Upper half of a height-adjustable conveyor leg.

- **Top joint:** a gusset against the web's outer face, with M10 bolts 36 and 81.7 mm below the frame. The part swings about the lower bolt, up to 40 degrees each way. The gusset's flange takes the first 4.8 mm under the frame.
- **Lower half:** a sliding leg wraps round this part from outside and is clamped to its web by three M10 bolts. Its inside width is 64.5 mm.
- **Cross ties:** bolted inside the web through tabs 38.1 mm wide, with holes 91.4 mm apart.
- **Room:** on the lowest stands the frame is 588 mm above the floor, and the leg's foot is 6.35 mm thick.
- **Load:** 1.9 kN downward.
- **Quantity:** 1800 a year, one pattern for high and low stands.

One pattern must serve several heights, so the holes form a regular row: twelve of 11 mm at 45.7 mm. That is the gusset's own bolt spacing and half that of the tie tabs, so every neighbour fits anywhere along it.

The section is a channel, which nests in the leg and leaves its inside open for tabs and nuts. It is 63.5 mm wide, with 0.5 mm of play a side in the leg, and its flanges are 34.9 mm deep. It is laser-cut and bent from 2.66 mm S235. Through a hole the mean stress is only 1900 / 302 = 6 MPa. Gusset and leg both load the web's outer face, 11 mm from the section's centroid, and this bending brings it to about 13 MPa at the web. The pivot bolt bears on its hole with 1900 / (10 x 2.66) = 71 MPa. All this is far below the steel's yield point of 235 MPa, so thicker sheet would add nothing but weight.

The top ends 19 mm above the first hole. Its corners then swing on a radius of 72 mm and pass under the gusset's flange, which is 77 mm from the pivot.

The length of 558.8 mm uses the height of the lowest stand and ends about 6 mm above the foot.

The part in CadQuery (millimetres):

```python
"""Upright. The origin lies in the first hole, on the web's outer face; y is up."""

import cadquery as cq

GA12 = 2.66
BOLT_HOLE = 11
HOLE_PITCH = 45.7
UPRIGHT_HOLES = 12
UPRIGHT_WIDTH, UPRIGHT_LENGTH, UPRIGHT_HEAD, LEG_FLANGE = 63.5, 558.8, 19, 34.9
UP = (True, True, False)


def channel(length, width, reach):
    """A 12 gauge channel along y, its web on z = 0."""
    inside = (
        cq.Workplane("XY", origin=(0, 0, GA12))
        .box(width - 2 * GA12, length, reach, centered=UP)
        .edges("|Y and <Z")
        .fillet(GA12)
    )
    return (
        cq.Workplane("XY")
        .box(width, length, reach, centered=UP)
        .edges("|Y and <Z")
        .fillet(2 * GA12)
        .cut(inside)
    )


upright = channel(UPRIGHT_LENGTH, UPRIGHT_WIDTH, LEG_FLANGE).translate(
    (0, UPRIGHT_HEAD - UPRIGHT_LENGTH / 2, 0)
)
holes = (
    cq.Workplane("XY")
    .pushPoints([(0, -k * HOLE_PITCH) for k in range(UPRIGHT_HOLES)])
    .circle(BOLT_HOLE / 2)
    .extrude(GA12)
)

result = upright.cut(holes)
```
